This is the top crosswise member at each end of a robot's cabinet, 400 a year: the deck lies on it and the end skins are screwed to it. Taking its middle and the deck's underside as datum, deck screws M5 come down at ±150 mm, 12.7 mm behind the skin; skin screws M4 enter at −265, −68, 134 and 156 mm, 21.6 mm down; posts stand under it at ±267 and 145 mm; and a corner plate meets its inner face over the last 50 mm at each end, 20 mm down. The skin is flat to ±280 mm, and someone may lean on the deck with 500 N.

The skin screws set the height. They lie 21.6 mm below the deck, so in a tube 25.4 mm high they would run into the lower corner. The tube is 38.1 mm high, which puts them near the middle of its face, and 25.4 mm deep, which centres the deck screws on its top. The M5 rivet nuts reach 12 mm down and pass above the M4 ones, even where the two are only 6 mm apart along the rail.

The longest span between posts is 412 mm. With 500 N at its middle, the moment is 500 × 412 / 4 = 51.5 N m, and the 2 mm wall sees 22 MPa.

It is S235, sawn to 560 mm, welded to the posts and corner plates, then drilled in the frame's jig.

The model, in build123d:

```python
"""End rail, drawn in the robot's axes at its -x end: the rail's middle is at y = 0, the deck's underside at z = 851.65, the skin's back at x = -558.48.
The brief's positive positions along the rail lie toward -y."""

import math
from build123d import *

SKIN = 1.52
THICK = 3.04
PLATE = 6.35
RIVET_NUT = {3: (5, 9), 4: (6, 10), 5: (7, 12), 6: (9, 14)}
X, Y, Z = Vector(1, 0, 0), Vector(0, 1, 0), Vector(0, 0, 1)
HIGH = (Align.CENTER, Align.CENTER, Align.MAX)
CUT = Mode.SUBTRACT
HALF_L = 560
HALF_W = 320
IN_X, IN_Y = HALF_L - SKIN, HALF_W - SKIN  # what the skins lie on
BATTERY = (330, 500, 162)
TUBE = 25.4
TUBE_WALL = 2
CABINET_Z = 347
DECK_Z = 858
CABINET_R = 40
BAY_X = 106
END_SEAM = 145
SIDE_LAMP_X = 363
END_LAMP_U = -138
BAND_LAMP_Z = 365
FRAME_LOW, FRAME_TOP = CABINET_Z + THICK, DECK_Z - PLATE
LOW_RAIL, SIDE_TOP_RAIL, END_TOP_RAIL, WIDE = 76.2, 63.5, 38.1, 50.8
END_RAIL = HALF_W - CABINET_R
POST_SCREW_Z = 612
ARM_SHIM = (24, 8.4, 0.5)
ARM_PLATE_T = 19.05
ARM_Z = 1115  # mounting face


def frame(origin=(0, 0, 0), z=Z, x=None):
    """A place whose z axis points along z."""
    return Location(Plane(origin, x_dir=x or (Y if abs(Vector(z).X) > 0.9 else X), z_dir=z))


def level(z):
    return Pos(0, 0, z)


def front(y):
    """An upright face that looks toward -y; on it, x and z are the coordinates."""
    return frame((0, y, 0), -Y, X)


def side(x):
    """An upright face that looks toward +x; on it, y and z are the coordinates."""
    return frame((x, 0, 0), X, Y)


def on(face, points):
    return [face * Pos(*point) for point in points]


def lifted(places, by):
    return [place * Pos(0, 0, by) for place in places]


def outline(points):
    """A face through (x, y) points. A third number rounds that corner, or chamfers it if negative."""
    spots, edges, ends = [Vector(*p[:2]) for p in points], [], []
    for k, (point, spot) in enumerate(zip(points, spots)):
        size = point[2] if len(point) > 2 else 0
        back, ahead = (spots[k - 1] - spot).normalized(), (spots[(k + 1) % len(spots)] - spot).normalized()
        half = math.radians(back.get_angle(ahead)) / 2
        reach = size / math.tan(half) if size > 0 else -size
        a, b = spot + back * reach, spot + ahead * reach
        if size > 0:
            edges.append(Edge.make_three_point_arc(a, spot + (back + ahead).normalized() * size * (1 / math.sin(half) - 1), b))
        elif size < 0:
            edges.append(Edge.make_line(a, b))
        ends.append((a, b))
    edges += [Edge.make_line(b, a) for (_, b), (a, _) in zip(ends, ends[1:] + ends[:1]) if (a - b).length > 1e-6]
    return Face(Wire(edges))


def oblong(x0, x1, y0, y1, r=0):
    return [(x0, y0, r), (x1, y0, r), (x1, y1, r), (x0, y1, r)]


def centred(w, h, r=0, at=(0, 0)):
    return oblong(at[0] - w / 2, at[0] + w / 2, at[1] - h / 2, at[1] + h / 2, r)


def slab(points, t, face=Location(), mode=Mode.ADD):
    """Extrudes an outline from a face, by t along its z."""
    extrude(face * outline(points), amount=t, dir=Plane(face).z_dir, mode=mode)


def holes(places, d, depth, above=0):
    with Locations(*lifted(places, above)):
        Cylinder(d / 2, depth + above, align=HIGH, mode=CUT)


def nut_holes(name, wall):
    """Holes for the rivet nuts in a tube's wall."""
    for d, seats in NUT_SEATS[name].items():
        holes(seats, RIVET_NUT[d][0], wall)


SIDE_FACE, END_FACE = front(-HALF_W), frame((-HALF_L, 0, 0), -X, -Y)  # the skins' outer faces toward -y and -x


def mirrored(points):
    return [(way * u, v) for u, v in points for way in (-1, 1)]


def tube(w, h, length, wall=TUBE_WALL, place=Location()):
    """Rectangular tube along x, w across y and h high, centred on the place."""
    face = place * side(-length / 2)
    slab(centred(w, h, 1.5 * wall), length, face)
    slab(centred(w - 2 * wall, h - 2 * wall, wall / 2), length, face, CUT)


SLIDE_SCREWS = [(-200, 0), (0, 0), (200, 0)]
STOP_SCREW = BATTERY[1] / 2 + 22
NUT_SEATS = {"Battery bearer": {4: on(level(TUBE / 2), SLIDE_SCREWS), 6: on(level(TUBE / 2), mirrored([(STOP_SCREW, 0)]))}}  # tube: thread: its rivet nuts
SIDE_ROWS = {"Door panel": [(-485, 830), (-298, 830), (-114, 830), (-114, POST_SCREW_Z), (-114, 380), (-298, 380), (-468, 380)],
             "Middle panel": mirrored([(98, 840), (98, POST_SCREW_Z), (98, 398)]),
             "Corner panel": [(128, 830), (505, 830), (128, 410), (505, 410)],
             "Door band": [(-458, 358), (-180, 358)], "Lamp band": [(-97, 371), (102, 371), (295, 371), (452, 371)]}
END_ROWS = {"Door panel": [(156, 830), (END_SEAM + 8, POST_SCREW_Z), (156, 410)], "Corner panel": [(-265, 830), (-68, 830), (134, 830), (END_SEAM - 8, POST_SCREW_Z), (134, 410), (-62, 410), (-265, 410)],
            "Door band": [(217, 371)], "Lamp band": [(-212, 371), (-45, 371), (120, 371)]}
SIDE_LAMP, END_LAMP_AT = SIDE_FACE * Pos(SIDE_LAMP_X, BAND_LAMP_Z), END_FACE * Pos(END_LAMP_U, BAND_LAMP_Z)
LAMP_SCREWS = mirrored([(40, 0)])
RAIL_Y, RAIL_X = TUBE / 2 - IN_Y, TUBE / 2 - IN_X
SIDE_DECK_SCREWS, END_DECK_SCREWS, CROSS_DECK_SCREWS = (160, 330, 490), (-150, 150), (-220, 0, 220)
CROSS_DECK_X = 121


def rail_seats(face, rows, z0, z1):
    return on(face * level(-SKIN), [p for row in rows.values() for p in row if z0 < p[1] < z1])


POST_FOOT, POST_FACE = FRAME_LOW + LOW_RAIL, front(-TUBE / 2)
BEAM_Z = ARM_Z - ARM_PLATE_T - ARM_SHIM[2] - TUBE
WALL_SCREW_ZS, WALL_SCREW_U = (FRAME_TOP + 32, BEAM_Z - 32), 13
NUT_SEATS |= {"Side sill": {4: rail_seats(SIDE_FACE, SIDE_ROWS, FRAME_LOW, POST_FOOT), 3: on(SIDE_LAMP * level(-SKIN), LAMP_SCREWS)},
              "End sill": {4: rail_seats(END_FACE, END_ROWS, FRAME_LOW, POST_FOOT), 3: on(END_LAMP_AT * level(-SKIN), LAMP_SCREWS)},
              "Side rail": {4: rail_seats(SIDE_FACE, SIDE_ROWS, FRAME_TOP - SIDE_TOP_RAIL, FRAME_TOP), 5: on(level(FRAME_TOP), mirrored([(x, RAIL_Y) for x in SIDE_DECK_SCREWS]))},
              "End rail": {4: rail_seats(END_FACE, END_ROWS, FRAME_TOP - END_TOP_RAIL, FRAME_TOP), 5: on(level(FRAME_TOP), [(RAIL_X, y) for y in END_DECK_SCREWS])},
              "Middle post": {4: on(POST_FACE, mirrored([(8, POST_SCREW_Z)]))}, "Seam post": {4: on(POST_FACE, mirrored([(8, POST_SCREW_Z)]))},
              "Column post": {4: on(POST_FACE, [(WALL_SCREW_U, z) for z in WALL_SCREW_ZS])},
              "Deck beam": {5: on(level(WIDE / 2), [(u, BAY_X - CROSS_DECK_X) for u in CROSS_DECK_SCREWS])}}

with BuildPart() as rail:
    tube(TUBE, END_TOP_RAIL, 2 * END_RAIL, place=Pos(RAIL_X, 0, FRAME_TOP - END_TOP_RAIL / 2) * Rot(0, 0, 90))
    nut_holes("End rail", TUBE_WALL)

result = rail.part
```
